The chassis of a benchtop centrifuge carries drive, burst guard and lid. Origin: rotor axis at the floor's top; x right, y rearward, z up (mm).
- Floor: M5 feet (±130, −165/120); M6 motor isolators, radius 57, at 30/150/270°; M6 guard screws, radius 142, at ±28/64/116/152/208°; M3 standoffs (±22/±119, −189/−101); M4 cabinet screws (±151.5, −185/−25/135); M4 earth studs (134, −100/98) and (−68, −73), on bare metal; 4 mm drains (±136, −135), under the ends of the drive board's drip shield.
- Rear face, y 155: inlet 27.1 x 47.1 at x 105, z 53, M3 screws 20 either side; M4 resistor studs x −110, z 43/193; M5 hinge screws x ±58/±102, z 221.6; hinge springs' 3.5 mm legs pass through at x −106.1/53.9, z 240.6.
- Deck underside z 252.5, M4 screws (±127, 142); bowl flange below it, radius 139.
- Cabinet sides: inner faces x ±161.
- Loads: 25 kg; 8.7 N m backward per hinge; a seizing rotor's estimated 6 kN m at the guard.
- Cooling air: front to rear.
- 1,500 a year.

Floor, rear wall and deck support must stay in register, so I fold them from one piece of 2 mm DC01, with a slotted lip at the front. Laser cutting and three bends need no press tools; powder coat protects the steel, and is masked off where the earth leads' rings sit.

M6 would get only two turns of thread in 2 mm, so the guard's screws go into pressed-in nuts, in 8.7 mm holes. A seizing rotor puts 6,000 / (6 x 0.142) = 7.0 kN on each. The nut's shank fills only 0.9 mm of the sheet, so that is 7,000 / (8.7 x 0.9) = 894 MPa of bearing pressure, over twice the tensile strength of DC01 (410 MPa at most). The holes will stretch in a burst, and may tear. The nuts must therefore give way to 6 mm steel plates, 30 x 30 and tapped M6, each welded all round under the floor before coating: 120 mm of weld with a 1.4 mm throat carries 7,000 / (120 x 1.4) = 42 MPa, and the screws get five turns of thread. A burst still has to be tested.

The top flange is 22 mm deep and leads the hinge load into the deck screws. Over the middle 140 mm it is cut back to 14 mm, which leaves 2 mm to the bowl's flange.

Air enters through 27 slots in the lip and leaves through 14 at the rear.

CAD program (build123d, mm):

```python
"""Base. The origin lies at table height: the rotor's axis is at y = 235, the floor's top at z = 17."""

from build123d import *

TO_FRONT = Rot(X=90)
SIDES = (-1, 1)
CLEAR = {3: 3.4, 4: 4.5, 5: 5.5, 6: 6.6}
CLINCH = {3: (4.2, 6.3, 1.5), 4: (5.4, 7.9, 2), 5: (6.4, 8.7, 2), 6: (8.7, 11, 4)}  # shank, body, height
HALF = 162.5
BACK = 390
DECK = 271
FOOT_H = 15
SHEET = 2
SKIN = 1.5
SEAM = 0.3
FLOOR = FOOT_H + SHEET
CEILING = DECK - SKIN
LIP_Y = 27.5
LIP_TOP = 50
FLANGE_X = 143
SLOTS, SLOT_PITCH, SLOT_W, SLOT_L, SLOT_Z = 27, 10.7, 5.5, 20.5, 33.5
FEET = [(s * 130, y) for s in SIDES for y in (70, 355)]
FLANGE_SCREWS = [(s * 151.5, y) for s in SIDES for y in (50, 210, 370)]
DECK_SCREWS = [(s * 127, 377) for s in SIDES]
DRAINS = [(s * 136, 100) for s in SIDES]  # under the ends of the drip shield
HINGE_X = 80
PIN_Z = 265.6
HINGE_SCREWS = [(s * 22, -27) for s in SIDES]
COIL_R = 8
COIL_PITCH = 3.6
COIL_TURNS = 14.5
AXIS_Y = 235
CENTRE = Pos(0, AXIS_Y)
GUARD_R = 127
LUG_HOLE = 15
LEG_ANGLES = (-28, 28, 64, 116, 152, 208)  # six M6 screws anchor the guard against 6 kN m; the front is left open for the drive board
LEGS = [Rot(Z=a) * Pos(GUARD_R, 0) for a in LEG_ANGLES]
MOUNTS = PolarLocations(57, 3, 30).locations  # soft and close together: the critical speeds lie near 320 and 1500 rpm
DRIVE_POST = 14
DRIVE = Pos(0, 90, FOOT_H + DRIVE_POST)
SHIELD_POSTS, BOARD_SCREWS = [[(s * x, t * 44) for s in SIDES for t in SIDES] for x in (119, 22)]
DRIVE_SCREWS = SHIELD_POSTS + BOARD_SCREWS
INLET, INLET_SCREWS = Plane((105, BACK, 70), x_dir=(-1, 0, 0), z_dir=(0, 1, 0)).location, [(s * 20, 0) for s in SIDES]  # IEC 60320 C14
RESISTOR = Pos(-110, BACK - SHEET, 135) * TO_FRONT
RESISTOR_HOLES = [(0, s * 75) for s in SIDES]
EARTH_STUDS = [(134, 333), (-68, 162), (134, 135)]


def bent(t, *points):
    """Section of a sheet t thick along points in its middle; the inside radius of each bend is t."""
    with BuildSketch() as section:
        with BuildLine():
            FilletPolyline(*points, radius=1.5 * t)
        trace(line_width=t)
    return section.sketch


def plan(place, points):
    return [tuple((place * Pos(p)).position)[:2] for p in points]


mid = SHEET / 2
with BuildPart() as base:
    with BuildSketch(Plane.YZ):
        add(bent(SHEET, (LIP_Y + mid, LIP_TOP), (LIP_Y + mid, FLOOR - mid), (BACK - mid, FLOOR - mid), (BACK - mid, CEILING - mid), (BACK - 22, CEILING - mid)))
    extrude(amount=HALF, both=True)
    fillet(base.edges().filter_by(Axis.Y).filter_by_position(Axis.Z, LIP_TOP - 0.1, LIP_TOP + 0.1), 2)
    with Locations(*[(s * HALF, LIP_Y + 2 * SHEET) for s in SIDES]):  # room for the cabinet's sides
        Box(2 * (SKIN + SEAM), BACK, DECK, align=(Align.CENTER, Align.MIN, Align.MIN), mode=Mode.SUBTRACT)
    with Locations((0, BACK, CEILING)):  # the flange leads the hinges' load to the deck screws, and is cut back round the bowl
        with Locations((0, -24)):
            Box(140, 20, 5 * SHEET, mode=Mode.SUBTRACT)
        with GridLocations(2 * HALF, 0, 2, 1):
            Box(2 * (HALF - FLANGE_X + 2), 60, 5 * SHEET, mode=Mode.SUBTRACT)
    with BuildSketch(Plane.XZ.offset(-LIP_Y)):  # air inlet
        with Locations((0, SLOT_Z)), GridLocations(SLOT_PITCH, 0, SLOTS, 1):
            SlotOverall(SLOT_L, SLOT_W, rotation=90)
    with BuildSketch(Plane.XZ.offset(SHEET - BACK)):  # vents, mains inlet and hinges
        with Locations((0, 70)), GridLocations(SLOT_PITCH, 0, 14, 1):
            SlotOverall(SLOT_L, SLOT_W, rotation=90)
        with Locations((INLET.position.X, INLET.position.Z)):
            RectangleRounded(27.5, 47.5, 1)
            with Locations(*INLET_SCREWS):
                Circle(CLINCH[3][0] / 2)
        with Locations((RESISTOR.position.X, RESISTOR.position.Z)), Locations(*RESISTOR_HOLES):
            Circle(2)
        with Locations(*[(s * HINGE_X, PIN_Z) for s in SIDES]):
            with Locations(*HINGE_SCREWS):
                Circle(CLINCH[5][0] / 2)
            with Locations((-COIL_TURNS * COIL_PITCH / 2, -COIL_R)):
                Circle(3)
    extrude(amount=-SHEET, mode=Mode.SUBTRACT)
    with BuildSketch():
        for d, places in ((CLINCH[5][0], FEET), (CLINCH[6][0], [CENTRE * p * Pos(LUG_HOLE, 0) for p in LEGS]), (CLEAR[4], FLANGE_SCREWS), (4, EARTH_STUDS + DRAINS),
                          (CLEAR[6], [CENTRE * p for p in MOUNTS]), (CLINCH[3][0], plan(DRIVE, DRIVE_SCREWS))):
            with Locations(*places):
                Circle(d / 2)
    extrude(amount=FLOOR, mode=Mode.SUBTRACT)
    with Locations(*[(*p, CEILING) for p in DECK_SCREWS]):
        Hole(CLINCH[4][0] / 2, SHEET)

result = base.part
```
